This is the lower of two links in the arm that holds a pH electrode upright over a beaker, 5,000 a year, splashed and wiped with ethanol at 5 to 60 °C. From the elbow's axis (x toward the post, mm), a 13 wide elbow with friction washers, 14 in all, is squeezed with 88 N by a 3.97 bolt (hexagon 7x2.8, knurl 4.05x2.4) and a 28 mm knob; at x 135 a 3.97 pin, 21 long with a 4.6x4.5 knurl under its head, joins the post's 13 wide neck, whose two blades leave a gap of 7.4 and whose stops meet the link at both ends of its 73° travel. A levelling rod, 2.66 thick with 7 mm eyes, runs alongside on pins 10 from both axes and shifts across as the link swings, and a 3 mm electrode lead must follow the link without hanging loose.

The link has to make room for a moving rod and a lead, and hold its two pivots exactly as far apart as the rod's. A channel does that in one moulding. PBT with 30% glass creeps slowly under the knob's squeeze and hardly swells in water, so the holes, reamed in a jig, keep their fit.

The rod sets the depth. Its eye reaches 10 + 3.5 = 13.5 mm from the axis, so the web's inner face lies at 14 mm and the link is 34 mm deep with a 3 mm web. The channel is 14 mm wide at its floor, to take the elbow with its washers.

At the elbow, a hexagonal pocket keeps the bolt from turning, and a 29 mm recess hides the knob's rim. At the post, a boss grips the pin's knurl, and the pin's hole ends blind, 1 mm inside the far face. There the web narrows to a 7 mm tongue that passes between the blades and meets a stop; two ribs stiffen it.

Ribs inside guide the rod with 0.3 mm on each side, and their 2.6 mm notches pinch the lead.

The model, in CadQuery:

```python
"""Lower link."""

import math
import cadquery as cq

NECK = 13
TONGUE = 7
TONGUE_RIB = 5
LEAD_Y = 4.6
LINK_R, LINK_WIDTH, LINK_WALL, LINK_EDGE, LINK_BOSS, KNOB_SEAT = 17, 20, 3, 1.4, 11.5, 9.5
LOWER = 135
TAB_PITCH = 37.5
SLOT_END = 10.5
ROD_SHEET = 2.66
PIN = 4
PIN_LENGTH = 21
PIN_SEAT = 4.5
PIN_BOSS = (10, 12)
BOLT_HEAD = (7, 2.8)
FRICTION_WASHER = (25, 0.8, 4.3)
WASHER_SINK = 0.3
KNOB = 28
LEAD = 3
CHANNEL, FLOOR = NECK + 2 * (FRICTION_WASHER[1] - WASHER_SINK), LINK_WALL - LINK_R  # inside a link, at its web


def slab(size, z0, z1, spots=((0, 0),), taper=0):
    """Blocks or pockets, sized at z0 and narrowed by the draft angle towards z1."""
    width, depth = size
    if taper < 0:  # drawn from the wide end
        grow = 2 * abs(z1 - z0) * math.tan(math.radians(-taper))
        width, depth, z0, z1, taper = width + grow, depth + grow, z1, z0, -taper
    return cq.Workplane("XY", origin=(0, 0, z0)).pushPoints(spots).rect(width, depth).extrude(z1 - z0, taper=taper)


def rod(x, d, y0, y1):
    """A round bar or hole along y."""
    return cq.Workplane("XZ", origin=(x, y0, 0)).circle(d / 2).extrude(y0 - y1)


def tongue(wall=LINK_WALL, root=SLOT_END):
    """The curved wall that closes the link's end between the blades, below its axis."""
    inner, diagonal = LINK_R - wall, math.sqrt(0.5)
    return (
        cq.Workplane("XZ")
        .moveTo(LOWER - root, -LINK_R)
        .lineTo(LOWER, -LINK_R)
        .threePointArc((LOWER + LINK_R * diagonal, -LINK_R * diagonal), (LOWER + LINK_R, 0))
        .lineTo(LOWER + inner, 0)
        .threePointArc((LOWER + inner * diagonal, -inner * diagonal), (LOWER, -inner))
        .lineTo(LOWER - root, -inner)
        .close()
        .extrude(TONGUE / 2, both=True)
    )


half = LINK_WIDTH / 2


def on_rim(edge):
    """The outline's edges on both sides of the link."""
    p = edge.positionAt(0.5)
    return abs(p.y) >= half - 0.01 and (abs(p.z) > LINK_R - 0.01 or not 0 < p.x < LOWER)


# sweeps the sides down from the knob's boss
relief = (
    cq.Workplane("XY")
    .moveTo(LINK_R + 0.5, LINK_BOSS)
    .spline([(LINK_R + 11, half)], tangents=[(1, 0), (1, 0)], includeCurrent=True)
    .lineTo(2 * LOWER, half)
    .lineTo(2 * LOWER, 20)
    .lineTo(LINK_R + 0.5, 20)
    .close()
    .revolve(360, (0, 0, 0), (0, 1, 0))
    .mirror("XZ", union=True)
)

part = (
    cq.Workplane("XZ")
    .center(LOWER / 2, 0)
    .slot2D(LOWER + 2 * LINK_R, 2 * LINK_R)
    .extrude(LINK_BOSS, both=True)
    .cut(relief)
    .edges()
    .filter(on_rim)
    .fillet(LINK_EDGE)
)
for way in (-1, 1):
    part = part.cut(rod(0, KNOB + 1, way * KNOB_SEAT, way * 20))

# pocket that keeps the bolt's head from turning
pocket = (
    cq.Workplane("XZ", origin=(0, -KNOB_SEAT, 0))
    .circle(6)
    .polygon(6, (BOLT_HEAD[0] + 0.2) / math.cos(math.pi / 6))
    .extrude(BOLT_HEAD[1])
)
part = (
    part.union(pocket)
    .union(rod(LOWER, PIN_BOSS[0], -CHANNEL / 2, -PIN_BOSS[1]))  # holds the pivot pin
    .cut(slab((LOWER + 60, CHANNEL), FLOOR, LINK_R, [(LOWER / 2 - 10, 0)], taper=-0.5))
    .cut(slab((40, CHANNEL), FLOOR, -LINK_R))
    .cut(rod(LOWER, PIN, -LINK_WIDTH, PIN_LENGTH - PIN_BOSS[1]))  # blind, for the pivot pin
    .cut(slab((40, CHANNEL), FLOOR, -LINK_R, [(LOWER - SLOT_END + 20, 0)]))
    .union(tongue())
)

# two ribs stiffen the tongue, and the rod's eye runs between them
tongue_ribs = (
    tongue(TONGUE_RIB, 2 * SLOT_END)
    .intersect(slab((60, TONGUE - 0.1), FLOOR - 1, 0, [(LOWER, 0)], taper=0.5))
    .cut(slab((60, ROD_SHEET + 0.6), FLOOR - 1, 0, [(LOWER, 0)], taper=-0.5))
)
part = part.union(tongue_ribs)

ribs = [(LOWER / 2 + k * TAB_PITCH, way * LEAD_Y) for k in (-1, 1) for way in (-1, 1)]
part = (
    part.union(slab((2, 2 * LEAD_Y - ROD_SHEET - 0.6), FLOOR, LINK_R - 3, ribs, taper=0.5))  # they guide the rod
    .cut(slab((4, LEAD - 0.4), LINK_R - 9, LINK_R, ribs, taper=-0.5))  # their notches pinch the lead
    # the pivots
    .cut(rod(0, PIN, -LINK_WIDTH, LINK_WIDTH))
    .cut(rod(LOWER, PIN_SEAT, -NECK / 2, -LINK_WIDTH))
)

result = part
```
